Two joints of a camera gimbal each need a fixed pin that turns in a ball bearing. The bearing is 4 mm in bore, 9 mm outside and 4 mm wide; its inner ring is 5.6 mm across at the face. Beyond it comes a 0.5 mm gap, then an aluminium wall at least 5 mm thick with a hole reamed to 3.98 mm. In one joint nothing may reach further than 5 mm into that wall. On the outer side of the bearing one joint has only 2.5 mm of room.

The pin must stay put in the wall without a screw and must keep the inner ring from wandering outward. The moving mass is 0.3 kg, so allow 10 N across the pin for a hard set-down. The air is dry. We build twenty a year.

With no room for a nut, a headed pin pressed into the wall does both jobs. The shank is 4.008 mm: a light press in the bearing, and 0.028 mm tight in the 3.98 mm hole. One ground diameter serves both fits.

Its length adds up from the joint: 4 mm of bearing, 0.5 mm of gap and 5 mm of wall make 9.5 mm. The head is 5.5 mm across, so it bears on the inner ring and can't touch the outer one. At 1.5 mm thick it leaves 1 mm in the tighter joint. The tip is tapered over 0.5 mm to start straight.

Strength isn't the issue: 10 N at 2.5 mm bends a 4 mm pin by 4 MPa. It is turned from 316 bar and parted off, and the seat is ground.

CAD program (CadQuery, mm):

```python
"""Pivot."""

import cadquery as cq

LEAD_IN = 0.5
PIVOT_R = 2
PIVOT_L = 9.5
PIVOT_HEAD_R = 2.75
PIVOT_HEAD_T = 1.5
PIVOT_FIT_R = PIVOT_R + 0.004

# The (radius, z) outline of a round piece.
half_section = [
    (0, -PIVOT_L),
    (PIVOT_R - 0.3, -PIVOT_L),
    (PIVOT_FIT_R, LEAD_IN - PIVOT_L),
    (PIVOT_FIT_R, 0),
    (PIVOT_HEAD_R, 0),
    (PIVOT_HEAD_R, PIVOT_HEAD_T),
    (0, PIVOT_HEAD_T),
]

result = (
    cq.Workplane("XZ")
    .polyline(half_section)
    .close()
    .revolve(360, (0, 0, 0), (0, 1, 0))
)
```
